Please design one of the two levers of a pair of hand shears; we need 200,000 a year.

Datum: the handle pivot, x forward, y outward.
- An M5 pivot screw passes through at (0, 0). The other lever's ears, 11.2 mm over their faces, sit inside yours there.
- An M5 screw at (-31.5, 13.5) carries a blade's tail, whose boss is 11.3 mm wide. The tail is 5.5 mm thick and leaves forward and inward.
- When the tool is open, a shoulder on the tail stops this lever at (-27.5, 25.5). Its face is square to a line rising forward at 15°.
- A spring leg presses outward at (-66, 14.7) with about 10 N.
- A moulded grip slides on from the rear, covers the lever from x = -65 at its back and -71 at its inner edge to -160, and must stay on.

The hand squeezes with 300 N at x = -120. That puts 1.55 kN on the tail screw and 1.3 kN on the pivot. Pulled open with 150 N, the stop sees 3.3 kN. Expect rain and rough use.

Two screws loaded through a blade boss and a pair of ears suggest a channel that holds both from each side. I fold it from 1.5 mm C45 strip, which suits press tools at this volume, then harden and temper it and paint it black.

It is 14.6 mm wide, so 11.6 mm inside: 0.15 mm a side over the boss and 0.2 mm over the ears. The outside bend radius is 4.6 mm, which leaves about two thicknesses inside. Both walls are pierced 5.2 mm for the screws.

The back ends square at the stop and slopes down at 15° to the shank, where its inside face meets the spring leg. The stop load on 5.5 × 1.5 mm of edge is about 400 N/mm², which is why the steel is hardened.

The shank gets shallower towards the hand as the bending falls. About 95 mm behind the pivot the stress is near 160 N/mm². A 0.5° taper lets the grip slide on, and three barbs 0.4 mm high, ramped from the rear, hold it.

CAD program (FreeCAD, mm):

```python
"""Outer handle."""

from math import cos, radians, sin, tan

import FreeCAD as App
import Part
from FreeCAD import Vector

TAIL_Y = 13.5  # the tail screw, outward from the pivot
HANDLE_ARM = 31.5
EAR_HOLE = 5.2  # punched for M5
SHEET, BACK_R = 1.5, 4.6
OUTER_HALF = 7.3
BACK_ANGLE, BACK_OUT, BACK_END = 15, 10.5, 7  # the back's slope, and its end, out from and ahead of the tail screw
NOTCH = 3.3  # the back is cut away so deep for the tail's shoulder
SHANK_Y, KINK_R, SHANK_END, SHANK_TAPER = 16.2, 15, -160, 0.5  # the shank's back, the curve into it, its end and its taper
WALL_EDGE = [(-13.2, 17.4, 40), (17, -6.7, 5.5), (-31.5, -3.3, 2), (-37, 2.3, 2), (-68, 3, 20)]  # corners: x, y, radius; the second is the ear
WAIST = (-104, 8.8)  # a corner of the inner edge; behind it the shank tapers evenly to its end
BARBS_X, BARB_L, BARB_W, BARB_H = (-124, -136, -148), 5, 3.5, 0.4  # embossed in the shank's back, they hold the grip
POCKET_END = -161


def polar(r, angle):
    return Vector(r * cos(radians(angle)), r * sin(radians(angle)), 0)


HANDLE_TAIL = Vector(-HANDLE_ARM, TAIL_Y, 0)
BACK_TIP = HANDLE_TAIL + polar(BACK_END, BACK_ANGLE) + polar(BACK_OUT, BACK_ANGLE + 90)
KINK = BACK_TIP - polar((BACK_TIP.y - SHANK_Y) / sin(radians(BACK_ANGLE)), BACK_ANGLE)
KINK_RUN = KINK_R * tan(radians(BACK_ANGLE / 2))


def outline(corners):
    """A prism inside corners of (x, y, radius)."""
    points = [Vector(x, y, -10) for x, y, radius in corners]
    prism = Part.Face(Part.makePolygon(points + points[:1])).extrude(Vector(0, 0, 20))
    for x, y, radius in corners:
        if radius:
            corner = Vector(x, y, 0)
            edges = [e for e in prism.Edges if e.CenterOfMass.distanceToPoint(corner) < 1e-4]
            prism = prism.makeFillet(radius, edges)
    return prism


def channel(half, inset=0, depth=45):
    """The solid that a handle's outer skin encloses, or with inset the one so far inside it: straight back, curve, tapered shank."""

    def profile(at, angle, inset):
        side, flat = half - inset, half - BACK_R
        bend = (BACK_R - inset) * sin(radians(45))
        a, b, c = Vector(0, -depth, -side), Vector(0, -BACK_R, -side), Vector(0, -inset, -flat)
        d, e, f = Vector(0, -inset, flat), Vector(0, -BACK_R, side), Vector(0, -depth, side)
        curves = [
            Part.LineSegment(a, b),
            Part.Arc(b, Vector(0, bend - BACK_R, -flat - bend), c),
            Part.LineSegment(c, d),
            Part.Arc(d, Vector(0, bend - BACK_R, flat + bend), e),
            Part.LineSegment(e, f),
            Part.LineSegment(f, a),
        ]
        wire = Part.Wire([curve.toShape() for curve in curves])
        wire.Placement = App.Placement(at, App.Rotation(Vector(0, 0, 1), angle))
        return wire

    start = KINK - Vector(KINK_RUN, 0, 0)
    length = start.x - POCKET_END
    front = profile(KINK + polar(KINK_RUN, BACK_ANGLE), BACK_ANGLE, inset)
    rear = profile(start, 0, inset)
    end = profile(start - Vector(length, 0, 0), 0, inset + length * tan(radians(SHANK_TAPER)))
    back = Part.Face(front).extrude(polar(80, BACK_ANGLE))
    curve = Part.Face(rear).revolve(start + Vector(0, KINK_R, 0), Vector(0, 0, 1), BACK_ANGLE)
    shank = Part.makeLoft([rear, end], True, True)
    return back.fuse([curve, shank])


def shank_edge(x):
    """The shank's inner edge at x, behind its waist."""
    return x, WAIST[1] + (WAIST[0] - x) * tan(radians(SHANK_TAPER))


def shank_back(x):
    return SHANK_Y - (KINK.x - KINK_RUN - x) * tan(radians(SHANK_TAPER))


def barbs(inset=0):
    """Ramps that rise from the butt and end in a step; with inset, the hollows that the punch leaves under them."""
    ramp = [(0, -1), (0, BARB_H), (-1, BARB_H), (-BARB_L, -0.1), (-BARB_L, -1)]
    width = BARB_W - inset
    ramps = []
    for x in BARBS_X:
        points = [Vector(x - inset / 2 + dx, shank_back(x) - inset + dy, -width / 2) for dx, dy in ramp]
        ramps.append(Part.Face(Part.makePolygon(points + points[:1])).extrude(Vector(0, 0, width)))
    return ramps


def wall():
    """The outline of a handle's walls, open toward the back."""
    notch, clear = (BACK_TIP + polar(out, BACK_ANGLE + 90) for out in (-NOTCH, NOTCH))
    return [(clear.x, clear.y, 0), (notch.x, notch.y, 1), *WALL_EDGE, (*WAIST, 0), (*shank_edge(SHANK_END), 2), (SHANK_END, clear.y, 0)]


half = OUTER_HALF

holes = [
    Part.makeCylinder(EAR_HOLE / 2, 20, Vector(x, y, -10))
    for x, y in [(0, 0), (HANDLE_TAIL.x, HANDLE_TAIL.y)]
]

handle = (
    channel(half)
    .fuse(barbs())
    .cut(channel(half, SHEET))
    .cut(barbs(SHEET))
    .common(outline(wall()))
    .cut(holes)
    .removeSplitter()
)

result = handle
Part.show(result)
```
